Four motor leads leave a die-cast end housing through a notch in its wall, and need a seal that also takes the strain of a pull.
- The notch is open towards the stator pack and 8 deep from the pack's face. It is 8.4 wide at the outside of the wall and 10.4 wide at the inside, 3 further in. Its sides close in with 1.5° of draft along the depth.
- The leads are 1.4 across each, side by side, centred 5.8 from the pack's face. They are threaded through before they are spliced to the coils.
- The piece goes in with the stator, along the motor's axis, and the pack then closes the notch.
- The windings nearby reach about 100 °C.
- A pull on the leads must not draw the piece out, and a push must not send it in.
- One a motor, 5,000 a year.

Sealing and gripping both need squeeze, so this is a moulded EPDM block of 80 Shore A, which stands the heat.

It copies the notch's dovetail with 0.1 more on each side. It is 8.1 long for the 8 deep notch, so closing the housing compresses it in both directions. The dovetail is wider inside, and a pull on the leads wedges it tighter. A lip 10.4 wide and 1 thick lies outside the 8.4 opening and stops it from being pushed in.

The leads together measure 5.6 x 1.4. Their slot is only 5.4 x 1.0, so the rubber grips them even before the housing squeezes it. The slot is closed all round, which is possible because the leads are threaded before splicing. The 1.5° taper matches the casting's draft.

The model, in CadQuery:

```python
"""Grommet. Rubber of 80 Shore A. The housing's dovetail squeezes it onto the leads, and a pull wedges it tighter.

z = 0 lies on the pack's face. Y counts outwards from the motor's axis, and the outside of the wall is at 28.2.
"""

import cadquery as cq

FRAME = 56.4  # NEMA 23
CAST_DRAFT = 1.5
ROOM_HALF = 25.2
REAR_ROOM_H = 8
GROMMET_W, GROMMET_FOOT_W, GROMMET_LIP_W, GROMMET_LIP_T, GROMMET_SQUEEZE = 8.4, 10.4, 10.4, 1, 0.1
GROMMET_L = REAR_ROOM_H + GROMMET_SQUEEZE
WIRE_D = 1.4
WIRE_H = 5.8
WIRE_SLOT = (4 * WIRE_D - 0.2, WIRE_D - 0.4)  # grips the four leads


def notch_outline(low, high, grow=0.0):
    """The dovetail that holds the grommet in the housing's wall, between two heights above the motor's axis."""
    flare = (GROMMET_FOOT_W - GROMMET_W) / 2 / (FRAME / 2 - ROOM_HALF)
    half = lambda y: GROMMET_W / 2 + (FRAME / 2 - y) * flare + grow
    return [(-half(low), low), (half(low), low), (half(high), high), (-half(high), high)]


notch = notch_outline(ROOM_HALF, FRAME / 2, GROMMET_SQUEEZE)
lip = [
    (GROMMET_LIP_W / 2, FRAME / 2),
    (GROMMET_LIP_W / 2, FRAME / 2 + GROMMET_LIP_T),
    (-GROMMET_LIP_W / 2, FRAME / 2 + GROMMET_LIP_T),
    (-GROMMET_LIP_W / 2, FRAME / 2),
]
outline = notch[:3] + lip + notch[3:]

wire_slot = cq.Workplane("XZ").center(0, WIRE_H).slot2D(*WIRE_SLOT).extrude(-FRAME)
grommet = cq.Workplane("XY").polyline(outline).close().extrude(GROMMET_L, taper=CAST_DRAFT).cut(wire_slot)

result = grommet
```
